At each end of the gantry's beam a hydraulic buffer catches the carriage. I need the piece that holds it. The buffer is 140 mm long and has an M25 × 1.5 thread on its rear 105 mm. Its axis lies 20 mm above the beam's flat steel top, and its tip stands 100 mm in front of your piece. A hexagon sleeve, 32 mm across flats and 76 mm long, is screwed on to the buffer and tightened against your front face: it locks the buffer, and is the solid stop after 24 mm of stroke.

The carriage's plate passes over, with its underside 50 mm above the beam. Behind your front face the beam goes on for at least 175 mm. Sideways, it ends 30 mm from the axis on one side, and a guard strip stands 40 mm away on the other. A crash brings 300 J over 24 mm of stroke. Nothing may loosen in ten years. Quantity: 80 a year.

300 J over 24 mm is a mean push of 12.5 kN, 20 mm above the beam. A solid bar welded to the beam can't loosen, and the sleeve, tightened against its front, locks the buffer. I take bright S235 bar, 40 mm square, saw it 1 mm too long, and mill one side down to 38 mm and the front end flat and square to length, so that the sleeve bears all round.

The section is 40 mm wide and 38 mm high. That leaves 12 mm under the passing plate, 7.5 mm of steel beside and below the thread, and 5.5 mm above it. The width keeps 10 mm from the beam's edge.

Of the buffer, 40 mm sits in the block. I tap 45 mm deep in a hole of 50 mm, which leaves room to adjust and for the tap's lead. The hole is blind, as nothing needs to come out behind.

A length of 170 mm uses nearly all of the 175 mm. With 4 mm fillets along both sides, 2.8 mm thick at the throat, the welds see 12,500 / (2 × 170 × 2.8) = 13 MPa of shear. The lever of 20 mm adds 12,500 × 20 × 6 / (2 × 2.8 × 170²) = 9 MPa at their ends. Together that is √(13² + 9²) = 16 MPa, which is little for S235. The hole is drilled and tapped in the loose bar, before welding: on the beam, which runs on in front only 20 mm below the axis, no spindle or tap wrench could turn. A threaded steel plug, screwed in with copper paste, keeps the thread in shape and free of spatter while the bar is welded.

CAD program (FreeCAD, mm):

```python
"""Long stop block."""

import math
import FreeCAD as App
import Part
from FreeCAD import Vector

STOP_SECTION = (40, 38)
LONG_STOP_L = 170
BUFFER_UP = 20
BUFFER_D = 25
BUFFER_PITCH = 1.5
BUFFER_L = 140
FAR_REACH = 100

STOP_NOSE = Vector(0, 0, BUFFER_UP)

length = LONG_STOP_L
width, height = STOP_SECTION
thread = BUFFER_L - FAR_REACH + 5
depth = thread + math.ceil(3 * BUFFER_PITCH)

block = Part.makeBox(length, width, height, Vector(-length, -width / 2, 0))
inward = Vector(-1, 0, 0)
block = block.cut(Part.makeCylinder(BUFFER_D / 2, thread, STOP_NOSE, inward))
block = block.cut(Part.makeCylinder((BUFFER_D - BUFFER_PITCH) / 2, depth, STOP_NOSE, inward))

result = block.removeSplitter()
Part.show(result)
```
